Users of a palletizing robot lead hoses of their own along its forearm and want a fixed point to tie them to just before the wrist, about 60 and 80 mm above the arm. Two M5 threads, 38 mm apart along the arm, lie in its flat top 45 mm left of the middle; the arm's side is 81 mm from the middle, and the wrist's motor swings past, so whatever stands more than 10 mm high must keep at least 68 mm from the middle. A hose that catches may pull sideways with 100 N, the halls are dusty and damp at times, and 300 are wanted a year.

The screws lie under the motor's path and the tie points have to stand beside it, which makes this an angle: a low foot on the screws and an upright at the arm's edge. One laser-cut blank with one fold does it.

The upright's inner face stands 30 mm outside the screw line, so 75 mm from the middle, and its outer face at 78 mm stays within the arm's side. Holes of 6 and 8 mm lie 59 and 79 mm above the arm for ties or clip screws.

The sheet is 3.04 mm S235, 74 mm wide. A 100 N pull at the upper hole bends the foot of the upright with 100 x 79 / 114 = 69 MPa, so it stays straight. The upper corners are rounded by 10 mm, and all edges, those of the holes too, are dressed by hand before plating, so hoses and ties don't chafe on them. Zinc plating keeps rust off.

CAD program (build123d, mm):

```python
"""Hose bracket. z = 0 is the arm's top; x runs along the arm toward the wrist, and y to the left from the screw line, which lies 45 mm left of the arm's middle."""

import math
from collections import namedtuple
from build123d import *

PANEL_T = 3.04
FLAG_SCREWS = [(18, 0), (56, 0)]


def polar(r, angle):
    return r * math.cos(math.radians(angle)), r * math.sin(math.radians(angle))


def top(z, x=0, y=0):
    return Plane((x, y, z), (1, 0, 0), (0, 0, 1))


def flank(side, y, x=0, z=0):
    """A face that looks to the left (side 1) or right (side -1)."""
    return Plane((x, y, z), (1, 0, 0), (0, side, 0))


def front(x, y=0, z=0):
    return Plane((x, y, z), (0, 1, 0), (1, 0, 0))


def closed(bends):
    """A face from (start, middle or None, end) of each corner, with straight lines between them."""
    edges = []
    for (a, m, b), (c, _, _) in zip(bends, bends[1:] + bends[:1]):
        if m is not None:
            edges.append(Edge.make_three_point_arc(a, m, b))
        if (c - b).length > 1e-6:
            edges.append(Edge.make_line(b, c))
    face = Face(Wire(edges))
    return face if face.normal_at().Z > 0 else -face


def outline(*corners):
    """A polygon; a third number rounds that corner."""
    points, bends = [Vector(c[0], c[1]) for c in corners], []
    for k, (p, corner) in enumerate(zip(points, corners)):
        if len(corner) < 3 or not corner[2]:
            bends.append((p, None, p))
            continue
        u, v = (points[k - 1] - p).normalized(), (points[(k + 1) % len(points)] - p).normalized()
        half, r = math.acos(u.dot(v)) / 2, corner[2]
        bends.append((p + u * (r / math.tan(half)), p + (u + v).normalized() * (r / math.sin(half) - r), p + v * (r / math.tan(half))))
    return closed(bends)


def oblong(x0, x1, y0, y1, r=0):
    return outline((x0, y0, r), (x1, y0, r), (x1, y1, r), (x0, y1, r))


def disc(r, x=0, y=0):
    return Face(Wire.make_circle(r, Plane((x, y, 0))))


def pierced(face, *windows):
    return Face(face.outer_wire(), [w.outer_wire() for w in windows])


def plan(face, z0, z1, mode=Mode.ADD):
    """Extrudes a sketch in (x, y)."""
    extrude(top(z0) * face, z1 - z0, dir=(0, 0, 1), mode=mode)


def pilot(hole):
    """Diameter and depth of the drill that makes a hole."""
    if hole.kind == "tap":
        return round(hole.d - hole.pitch + 0.01, 1), hole.depth + 2 * hole.pitch
    return (hole.d, hole.depth)


def drill(holes):
    tools = []
    for hole in holes:
        (d, depth), r = pilot(hole), hole.d / 2
        mouth = [(hole.sink / 2, 0.5), (hole.sink / 2, 0), (r, r - hole.sink / 2)] if hole.sink else [(r, 0.5)]
        steps = [(r, -hole.depth)] + ([(d / 2, -hole.depth), (d / 2, -depth)] if hole.kind == "tap" else [])
        tools.append(hole.plane * Solid.revolve(Plane.XZ * outline((0, 0.5), *mouth, *steps, (0, -depth - 0.3 * d)), 360, Axis.Z))
    add(tools, mode=Mode.SUBTRACT)


Bent = namedtuple("Bent", "base t r flanges")
Flange = namedtuple("Flange", "at angle span face")


def hose_bracket_sheet():
    base = pierced(oblong(0, 74, -16, 26), *(disc(2.75, *s) for s in FLAG_SCREWS))
    return Bent(base, PANEL_T, 4, [Flange((0, 26), 0, (0, 74), pierced(outline((0, 0), (74, 0), (74, 84, 10), (0, 84, 10)), disc(4, 37, 72), disc(3, 37, 52)))])


sheet = hose_bracket_sheet()
holes = ()

t, r = sheet.t, sheet.r
quarter = closed([(Vector(0, 0), Vector(polar(r + t, -45)) + Vector(0, r + t), Vector(r + t, r + t)),
                  (Vector(r, r + t), Vector(polar(r, -45)) + Vector(0, r + t), Vector(0, t))])
with BuildPart() as piece:
    plan(sheet.base, 0, t)
    for at, angle, (x0, x1), face in sheet.flanges:
        edge = Pos(*at) * Rot(0, 0, angle)
        add(edge * Solid.extrude(front(x0) * quarter, (x1 - x0, 0, 0)))
        add(edge * Solid.extrude(flank(-1, r, z=r + t) * face, (0, t, 0)))
    if holes:
        drill(holes)

result = piece.part
```
